The upper sliding end of a scissor arm needs a pin to carry its bronze slider. The arm is a 4 mm stainless plate with an 8 mm reamed hole. Taking its outer face as datum, the slider has an 8 mm bore and reaches from 0 to 4.5 mm outward; a washer and an M5 x 10 button screw hold it there. On the arm's inner side there is free room within a radius of 10 mm. The slider passes on 35 N across the pin, about 100 N in a jolt, and the pin must never work outward. It works in wet sewer air. Two go into each machine, which makes 400 a year.

To stop it working outward, I give the pin a head on the inner side of the arm, 14 mm across and 2 mm thick. It is turned from stainless 303, which cuts and taps cleanly and stands the wet.

The first 3.8 mm behind the head measure 8.04 mm and are pressed into the arm. The rest is 7.95 mm, so the slider goes on by hand. An M5 thread runs right through, which is simpler to tap than a blind hole in a pin 10.4 mm long, and leaves a wall of about 1.5 mm.

The pin ends 4.4 mm beyond the arm, 0.1 mm inside the slider's end. The washer therefore clamps the slider against the arm, and the screw stays tight. The load acts less than 3 mm from the arm's face, so even 100 N bends the pin with under 0.3 N m.

The part in build123d (millimetres):

```python
"""Slide pin. z runs outward from the machine's middle plane; the arm's outer face lies at z = 36.9."""

from build123d import *

X = Vector(1, 0, 0)
Y = Vector(0, 1, 0)
PRESS = 0.04
RUN = 0.05
PLAY = 0.1
ARM_T = 4
RAIL_Y = 38
RAIL_T = 3
PIN_D = 8
BUSH_FLANGE = 1
OUTER_Y = RAIL_Y - PLAY - BUSH_FLANGE - ARM_T
SLIDER_PLAY = 0.4  # takes up the scatter of the sheets' thickness
SLIDER_END = RAIL_Y + RAIL_T + SLIDER_PLAY


def outline(*corners):
    """A polygon; a third number rounds that corner."""
    with BuildSketch() as sketch:
        with BuildLine():
            Polyline(*[c[:2] for c in corners], close=True)
        make_face()
        for c in corners:
            if len(c) > 2:
                fillet(sketch.vertices().sort_by_distance((c[0], c[1], 0))[0], c[2])
    face = sketch.sketch.face()
    return face if face.normal_at().Z > 0 else -face


def turn(section, axis=Axis.Z, mode=Mode.ADD):
    """Revolves a half section in (radius, place along the axis)."""
    way = axis.direction
    start = X if way != X else Y
    revolve(Plane(axis.position, x_dir=start, z_dir=start.cross(way)) * section, axis, mode=mode)


def steps(*lengths, bore=0, edge=0.3):
    """The half section of a shaft or sleeve from (diameter, from, to), with chamfered ends; a gap between two lengths is a cone."""
    (d0, start, _), (d1, _, end) = lengths[0], lengths[-1]
    skin = dict.fromkeys([(d / 2, z) for d, a, b in lengths for z in (a, b)][1:-1])
    return outline((bore / 2, start), (d0 / 2 - edge, start), (d0 / 2, start + edge), *skin, (d1 / 2, end - edge), (d1 / 2 - edge, end), (bore / 2, end))


with BuildPart() as pin:
    turn(steps((14, OUTER_Y - 2, OUTER_Y), (PIN_D + PRESS, OUTER_Y, OUTER_Y + ARM_T - 0.2), (PIN_D - RUN, OUTER_Y + ARM_T - 0.2, SLIDER_END - PLAY), bore=5))

result = pin.part
```
